- Second reduction wheel in a servo. It must carry its pinion above a fixed post that stands on the same axis.
- Datum: the wheel's underside, z 0.
- Post: 5.6 mm diameter up to z 4.7, then a 3.6 mm bush flange up to z 5.0, on which the gear rests.
- Its own pinion enters from above. The collar, z 5.0 to 6.6, has 11 stub teeth of module 0.3, 3.15 mm over the tips, 2.79 mm at the roots.
- Driving pinion: 14 teeth, module 0.3, 20°, shift +0.4; axis 9 mm away; z −0.3 to 1.8. Ratio 46:14.
- On that axis, a 6.4 mm gear begins at z 2.0 and a 15.06 mm wheel at z 6.9. This gear floats up 0.15 mm.
- At stall: 0.24 N m. Speed about 1,000 rpm, greased.
- 1,500 a year.

The teeth have to lie low and the pinion high, with a post between, so the wheel is a bell. Its 6 mm bore clears the post by 0.2 mm a side. The drum is 7.6 mm outside, a 0.8 mm wall, and stops at 6.6 mm, 0.3 mm under the large wheel.

Forty-six teeth, shifted −0.4, are 1.7 mm wide. That keeps them below the 6.4 mm gear even when this one floats up. A shallow dish underneath saves weight.

The drum's roof is 1.6 mm thick, the length of the collar. Eleven broached keys there take the torque: 163 N at the collar is 15 N a key, or about 66 MPa. The countersink on top guides the collar in.

The bell is turned from both ends in 16MnCr5, broached and hobbed. Only the toothed end is case-hardened, so the teeth resist wear and the keyed hole stays soft and true.

CAD program (CadQuery, mm):

```python
"""Second wheel. A bell: the teeth lie low, round the fixed post, and the drum carries the pinion above it."""

import math
import cadquery as cq

EDGE = 0.2
LEAD_IN = 0.3


class Gear:
    def __init__(self, module, teeth, shift, backlash=0.02):
        self.module, self.teeth, self.shift, self.backlash = module, teeth, shift, backlash


PRESSURE_ANGLE, SHIFT, ROOT_ROUND = 20, 0.4, 0.5
SECOND_WHEEL = Gear(0.3, 46, -SHIFT)
SECOND_PINION = Gear(0.3, 11, SHIFT)


def tip_d(gear):
    return gear.module * (gear.teeth + 2 + 2 * gear.shift)


def root_d(gear):
    return tip_d(gear) - 4.5 * gear.module


class Stage:
    def __init__(self, pinion, collar_d, collar_l, width):
        self.pinion, self.collar_d, self.collar_l, self.width = pinion, collar_d, collar_l, width


SECOND = Stage(SECOND_PINION, 3.15, 1.6, 1.7)
LIGHT_PRESS = 0.01
KEY_PLAY = 0.005
NICK = 0.1
BELL_D, BELL_BORE, BELL_H = 7.6, 6, 6.6  # the second wheel's drum
SECOND_DISH_D = 10.5
SECOND_DISH_H = 0.7


def tooth_gaps(gear, length, play=0):
    """All the round-bottomed gaps of an involute gear, with a tooth on +x; with play, the keys of a hole that fits it."""
    alpha, pitch_r = math.radians(PRESSURE_ANGLE), gear.module * gear.teeth / 2
    base_r, floor_r, top_r = pitch_r * math.cos(alpha), root_d(gear) / 2 + play, tip_d(gear) / 2 + 0.04
    start_r = max(base_r, floor_r + ROOT_ROUND * gear.module)
    thickness = gear.module * (math.pi / 2 + 2 * gear.shift * math.tan(alpha)) - gear.backlash + 2 * play

    def flank(r, side):
        roll = math.acos(base_r / r)
        half = math.pi / gear.teeth - (thickness / (2 * pitch_r) + math.tan(alpha) - alpha - math.tan(roll) + roll)
        return r * math.cos(half), side * r * math.sin(half)

    middle_r = (start_r + top_r) / 2
    gap = (
        cq.Workplane("XY")
        .moveTo(*flank(start_r, -1))
        .threePointArc(flank(middle_r, -1), flank(top_r, -1))
        .lineTo(top_r + gear.module, 0)
        .lineTo(*flank(top_r, 1))
        .threePointArc(flank(middle_r, 1), flank(start_r, 1))
        .threePointArc((floor_r, 0), flank(start_r, -1))
        .close()
        .extrude(length)
        .val()
    )
    return (
        cq.Workplane("XY")
        .polarArray(0, 180 / gear.teeth, 360, gear.teeth)
        .eachpoint(lambda loc: gap.moved(loc))
    )


def collar_hole(stage):
    """The wheel's hole: a light press on the tips of the collar's stub teeth, with keys between them that carry the torque."""
    keys = tooth_gaps(stage.pinion, stage.collar_l, KEY_PLAY)
    return cq.Workplane("XY").circle((stage.collar_d - LIGHT_PRESS) / 2).extrude(stage.collar_l).cut(keys)


def collar_seat(stage, z):
    """The room for a pinion's collar under a wheel's face at z, countersunk so that the keys find their gaps."""
    hole, mouth = collar_hole(stage), stage.collar_d / 2 + NICK
    countersink = cq.Solid.makeCone(mouth - 2 * LEAD_IN, mouth, 2 * LEAD_IN, pnt=cq.Vector(0, 0, z - 2 * LEAD_IN))
    return hole.translate((0, 0, z - stage.collar_l)).union(cq.Workplane(obj=countersink))


seat = collar_seat(SECOND, BELL_H)
wheel = (
    cq.Workplane("XY")
    .circle(tip_d(SECOND_WHEEL) / 2)
    .extrude(SECOND.width)
    .union(cq.Workplane("XY").circle(BELL_D / 2).extrude(BELL_H))
    .faces(">Z")
    .edges()
    .chamfer(EDGE)
    .cut(cq.Workplane("XY").circle(BELL_BORE / 2).extrude(BELL_H - SECOND.collar_l))
    .cut(cq.Workplane("XY").circle(SECOND_DISH_D / 2).extrude(SECOND_DISH_H))
    .cut(tooth_gaps(SECOND_WHEEL, SECOND.width))
    .cut(seat)
)

result = wheel
```
